- Closes the magnetic circuit under the three limbs of a 40 kVA transformer core.
- Datum: the yoke's centre. The limbs rise at -220, 0 and +220.
- Each limb is a stack 102 deep, in packets symmetrical about the middle: 100 wide over the inner 45 of depth, 85 out to 69, 65 out to 88 and 40 out to 102. The limbs' ends will be cut to suit this part.
- Flux is 1.48 T at 50 Hz. Idle loss counts, so joints and corners matter.
- Clamps press on the stack from front and rear through 2 mm boards. Their M12 studs cross at ±290, at mid-height, and must not touch the core.
- It stands in oil on supports 50 below its centre.
- One per transformer, 500 a year.

This steel carries flux well only along its grain, so the yoke is stacked from 0.23 mm sheets cut lengthwise. Its packets repeat the limbs' widths and depths, and the flux density stays the same round the corner.

The outer ends are mitred at 45°, so that flux changes grain direction at the joint and not inside a sheet. A 90° vee takes the middle limb, down to the yoke's centre line.

The joints are step-lapped: they shift by 2 mm after every two sheets, in five steps from 4 mm one way to 4 mm the other. The program draws only the two outermost steps, as books 5 to 7 mm thick. The core must not be stacked in such books: flux would hardly get round them, and the idle loss would rise. Limb and yoke sheets thus overlap, flux can pass round each gap, and the laps tie the core together.

There are no bolt holes, which would narrow the iron. The longest sheets end at 274, 10 mm short of the clamp studs. The widest packet's underside is 50 below the centre and stands on the supports.

CAD program (build123d, mm):

```python
"""Bottom yoke. Mitred ends, and a vee for the middle limb; the windows lie toward +y."""

from build123d import *

LIMB_PITCH = 220
PACKETS = ((100, 45), (85, 69), (65, 88), (40, 102))  # strip width and stack over it: four steps, 80 cm2 of iron
BOOKS, MITRE_LAP = (4, 2, 2, 1), 4  # books in each half packet; of the joints' five lap steps only the two outermost are drawn, each a book thick


def outline(corners, plane=Plane.XY):
    """A closed outline through corners (u, v), or (u, v, radius) where a corner is rounded."""
    with BuildSketch(plane) as sketch:
        with BuildLine():
            Polyline(*[c[:2] for c in corners], close=True)
        make_face()
        for corner in corners:
            if len(corner) == 3:
                fillet(sketch.vertices().sort_by_distance((*corner[:2], 0))[0], corner[2])
    return sketch.sketch


strip = lambda w, lap: [(-LIMB_PITCH - lap - w, -w), (LIMB_PITCH + lap + w, -w), (LIMB_PITCH + lap - w, w), (w - lap, w), (0, lap), (lap - w, w), (w - LIMB_PITCH - lap, w)]

z, lap = 0, MITRE_LAP
with BuildPart() as bar:
    for (width, stack), books in zip(PACKETS, BOOKS):
        book_t = (stack / 2 - z) / books
        for _ in range(books):
            extrude(outline(strip(width / 2, lap), Plane.XY.offset(z)), book_t, dir=(0, 0, 1))
            z, lap = z + book_t, -lap
    mirror(about=Plane.XY)

result = bar.part
```
